Five coloured eyes for a toy bug's face, to be fitted by a child in one push from behind. The datum is the mouth of the large eye's hole, on its axis. That hole is 10.16 mm across and widens backward by 0.6° a side. Four holes of 4.6 mm lie 8.2 mm to each side, 3.1 and 11.2 mm lower, with their mouths 1.2 mm further back. Behind the face, the toy's body closes the space 9.7 mm from the datum at the lower holes. A round boss of 7.5 mm stands in the middle, 12.7 mm below the large eye, and must stay free. The eyes should bulge slightly from their holes and stay put when a finger presses them. 100,000 a year.

Five loose eyes would be fiddly and easily lost, so I join them into one ABS moulding. Each eye is a hollow plug with a domed front, which rises 1.4 mm on the large one and 0.8 mm on the small ones. Hollowing them keeps the walls near 1.2 mm, so the domes do not sink.

The large plug is 10.2 mm at its front and follows the hole's 0.6° taper. It wedges with 0.04 mm of interference and holds the whole piece. The small plugs are 4.3 mm in 4.6 mm holes, loose enough to forgive errors in their spacing.

All five end on one plane, 9.6 mm behind the datum, where the body backs the lower eyes against a finger. Four bridges, 1.1 mm thick, lie flush with that plane. They run down each side and up to the large eye, and so leave the boss free. The mould opens along the eyes and needs no slides.

The model, in CadQuery:

```python
"""Eye insert. The brief's datum lies at (0, -41.2, 17.5); y runs backward and z up."""

from math import asin, cos, radians, sin, tan
import cadquery as cq

DRAFT = 0.6
EYES = [(0, 17.5, 10.2, -41.2, 1.4)] + [(x, z, 4.3, -40, 0.8) for x in (-8.2, 8.2) for z in (14.4, 6.3)]
EYE_END = -31.6  # the eyes end at this y
BRIDGE = 1.1

body = cq.Workplane("XY")
for x, z, eye, mouth, rise in EYES:
    r, flare = eye / 2, (EYE_END - mouth) * tan(radians(DRAFT))
    dome = (r * r + rise * rise) / (2 * rise)
    half = asin(r / dome) / 2
    body = body.union(
        cq.Workplane("XY", origin=(0, 0, z))
        .moveTo(x, mouth - rise)
        .threePointArc((x + dome * sin(half), mouth - rise + dome * (1 - cos(half))), (x + r, mouth))
        .lineTo(x + r + flare, EYE_END)
        .lineTo(x + r - 1.1, EYE_END)
        .lineTo(x + r - 1.25, mouth + 0.9)
        .lineTo(x, mouth + 1.2 - rise)
        .close()
        .revolve(360, (x, 0, 0), (x, 1, 0))
    )

(_, big, *_), (x, high, *_), (_, low, *_) = EYES[0], EYES[3], EYES[4]
for way in (-1, 1):  # bridges that make the five eyes one piece
    for bar in (
        [(x - 1.3, low + 1.5), (x - 0.1, low + 1.5), (x - 0.1, high - 1.5), (x - 1.3, high - 1.5)],
        [(4, big - 2.3), (x - 1.7, high - 0.1), (x - 1.3, high + 1), (4.4, big - 1.2)],
    ):
        body = body.union(
            cq.Workplane("XZ", origin=(0, EYE_END, 0))
            .polyline([(way * u, v) for u, v in bar])
            .close()
            .extrude(BRIDGE)
        )

result = body
```
